After a repair, each of a robot's five axes must find its zero again. A sprung pin, pushed by a screwed-on probe, feels for a V-notch on the neighbouring link while the axis creeps. You design the body that guides this pin.

It screws into an M12 hole in the link, whose face is the datum. At least one hole narrows to 9 mm beyond its thread. The notched surfaces lie 48 to 53 mm below the datum, and the links must pass each other freely when the pin is up.

The pin is 3.96 mm thick, and its tip rests 46 mm below the datum. Its spring is 6.5 mm across and sits round its upper end, 16 mm long at rest. The pin carries two clips, 7 mm across: the upper one holds the spring and goes down with it, and the lower one, whose top lies 3 mm above the tip, stops the drawn-in pin against the end of your part. Probe and dust cap share an M12 x 1 thread and seat 6 mm above the datum. On one axis the tool's face is only 11 mm from the centre line.

Frost and melt water; 1,000 a year.

The reading is only as good as the pin's guidance, so the guide comes first: a 4 mm reamed bore 44 mm long, with 0.02 mm of play a side. It runs down a slim stem that ends 3 mm short of the resting pin's tip. The pin is thus supported close to where the notch pushes it sideways. The stem is 8 mm thick and passes the 9 mm hole, and it stays 5 mm clear of the nearest notched surface.

Above it comes the M12 thread, relieved under the head so that the head seats squarely on the link. The head is a hexagon, 14 mm across flats and 6 mm high. It reaches 8 mm from the centre line, 3 mm short of the tool's face.

The upper neck carries M12 x 1 outside and a 7.6 mm pocket for the spring inside.

I turn it from 303 stainless bar, which cuts cleanly for the long bore and doesn't rust to the pin. It is passivated afterwards.

CAD program (build123d, mm):

```python
"""Zeroing cartridge."""

import math
from collections import namedtuple
from build123d import *

Holes = namedtuple("Holes", "plane points d deep kind pitch sink then above through", defaults=("drill", None, None, None, 0, False))
Seat = namedtuple("Seat", "plane steps above", defaults=(0,))
Flat = namedtuple("Flat", "plane corners above")
Notch = namedtuple("Notch", "plane long")
PITCH = {3: 0.5, 4: 0.7, 5: 0.8, 6: 1, 8: 1.25, 10: 1.5, 12: 1.75, 16: 2}
VEE_ANGLE, VEE_DEEP = 120, 2  # of the zeroing notches
CARTRIDGE_LONG = 46
CARTRIDGE_THREAD = 16
CARTRIDGE_R = 8


def outline(corners):
    """A flat face through corners (x, y, radius); the radius may be left off."""
    edges, ends = [], []
    for k, corner in enumerate(corners):
        before, here, after = (Vector(*c[:2]) for c in (corners[k - 1], corner, corners[(k + 1) % len(corners)]))
        radius = corner[2] if len(corner) > 2 else 0
        a, b = (before - here).normalized(), (after - here).normalized()
        half = math.radians(a.get_angle(b)) / 2
        ends.append((here + a * radius / math.tan(half), here + (a + b).normalized() * radius * (1 / math.sin(half) - 1), here + b * radius / math.tan(half)))
    for k, (first, middle, last) in enumerate(ends):
        if (first - last).length > 1e-6:
            edges.append(Edge.make_three_point_arc(first, middle, last))
        edges.append(Edge.make_line(last, ends[(k + 1) % len(ends)][0]))
    face = Face(Wire(edges))
    return face if face.normal_at().Z > 0 else -face


def turned(profile, plane=Plane.XY, angle=360):
    """A profile of (radius, height) revolved about the plane's normal; a third number rounds that corner."""
    return plane * Solid.revolve(Plane.XZ * outline(profile), angle, Axis.Z)


def prism(plane, corners, low, high):
    return Solid.extrude(plane.offset(low) * outline(corners), plane.z_dir * (high - low))


def tube(inner, outer, low, high, edge=0):
    """The profile of a ring, or of a disc if inner is 0, with its outer edges chamfered."""
    rim = [(outer - edge, low), (outer, low + edge), (outer, high - edge), (outer - edge, high)] if edge else [(outer, low), (outer, high)]
    return [(inner, low), *rim, (inner, high)]


def core_size(holes):
    """The drill that goes ahead of a tap or reamer, and how deep it goes."""
    pitch = holes.pitch or PITCH.get(holes.d, 0)
    d, more = {"tap": (round(holes.d - pitch + 0.02, 1), 2 * pitch), "ream": (holes.d - (0.2 if holes.d <= 25 else 0.5), 0), "drill": (holes.d, 0)}[holes.kind]
    return d, holes.deep + (0 if holes.through else more)


def hole_solids(holes):
    steps = ([holes.sink] if holes.sink else []) + [(holes.d, holes.deep + 0.5 * holes.through)]
    steps += [core_size(holes)] if holes.kind == "tap" and not holes.through else []
    steps += [holes.then] if holes.then else []
    profile, top = [(0, holes.above)], holes.above
    for d, deep in steps:
        profile, top = profile + [(d / 2, top), (d / 2, -deep)], -deep
    one = turned(profile + [(0, top)])
    return [holes.plane.location * Pos(*point) * one for point in holes.points]


def seat_solid(seat):
    profile, top = [(0, seat.above)], seat.above
    for radius, deep, *lead in seat.steps:
        if lead and top > 0:
            profile, top = profile + [(radius + lead[0], top)], 0
        profile += [(radius + lead[0], top), (radius, top - lead[0])] if lead else [(radius, top)]
        profile, top = profile + [(radius, -deep)], -deep
    return turned(profile + [(0, top)], seat.plane)


def notch_solid(notch):
    """Its ends are round, as the cutter leaves them."""
    half = (VEE_DEEP + 1) * math.tan(math.radians(VEE_ANGLE / 2))
    ends = [notch.plane.location * Rot(0, 0, turn) * Pos(0, notch.long / 2) * turned([(0, -VEE_DEEP), (half, 1), (0, 1)], angle=180) for turn in (-90, 90)]
    return prism(Plane(notch.plane.origin, notch.plane.y_dir, notch.plane.x_dir), [(0, -VEE_DEEP), (half, 1), (-half, 1)], -notch.long / 2, notch.long / 2) + ends


def machine(*tables):
    """Cuts the flats, seats, holes and notches of these tables out of the part that is being built."""
    cutters = {Holes: hole_solids, Seat: seat_solid, Notch: notch_solid, Flat: lambda flat: prism(flat.plane, flat.corners, 0, flat.above)}
    for table in tables:
        for feature in table.values():
            add(cutters[type(feature)](feature), mode=Mode.SUBTRACT)


def revolved(*profiles, holes=None):
    """A turned piece: its profile about z, less any further profiles and its holes."""
    with BuildPart() as piece:
        for k, profile in enumerate(profiles):
            with BuildSketch(Plane.XZ):
                add(outline(profile))
            revolve(axis=Axis.Z, mode=Mode.SUBTRACT if k else Mode.ADD)
        if holes:
            machine(holes)
    return piece.part


PIN_D = 4
PIN_TIP = 3
SPRING_SEAT = 1
CARTRIDGE_TOP = 16
CARTRIDGE_FLATS = 14
CARTRIDGE_HEXAGON = 6
STEM_END = PIN_TIP - CARTRIDGE_LONG
CARTRIDGE = [(PIN_D / 2, STEM_END), (3.5, STEM_END), (4, STEM_END + 0.5), (4, -CARTRIDGE_THREAD), (4.8, -CARTRIDGE_THREAD), (6, 1.2 - CARTRIDGE_THREAD), (6, 0), (CARTRIDGE_R, 0), (CARTRIDGE_R, CARTRIDGE_HEXAGON),
             (6, CARTRIDGE_HEXAGON), (6, CARTRIDGE_TOP - 0.7), (5.3, CARTRIDGE_TOP), (3.8, CARTRIDGE_TOP), (3.8, SPRING_SEAT), (PIN_D / 2, SPRING_SEAT)]
CARTRIDGE_RELIEFS = [tube(4.7, 6.5, -3, 0), tube(5.3, 6.5, CARTRIDGE_HEXAGON, CARTRIDGE_HEXAGON + 2)]

with BuildPart() as cartridge:
    add(revolved(CARTRIDGE, *CARTRIDGE_RELIEFS))
    with BuildSketch():
        Circle(CARTRIDGE_FLATS)
        RegularPolygon(CARTRIDGE_FLATS / 2, 6, major_radius=False, mode=Mode.SUBTRACT)
    extrude(amount=CARTRIDGE_HEXAGON, mode=Mode.SUBTRACT)

result = cartridge.part
```
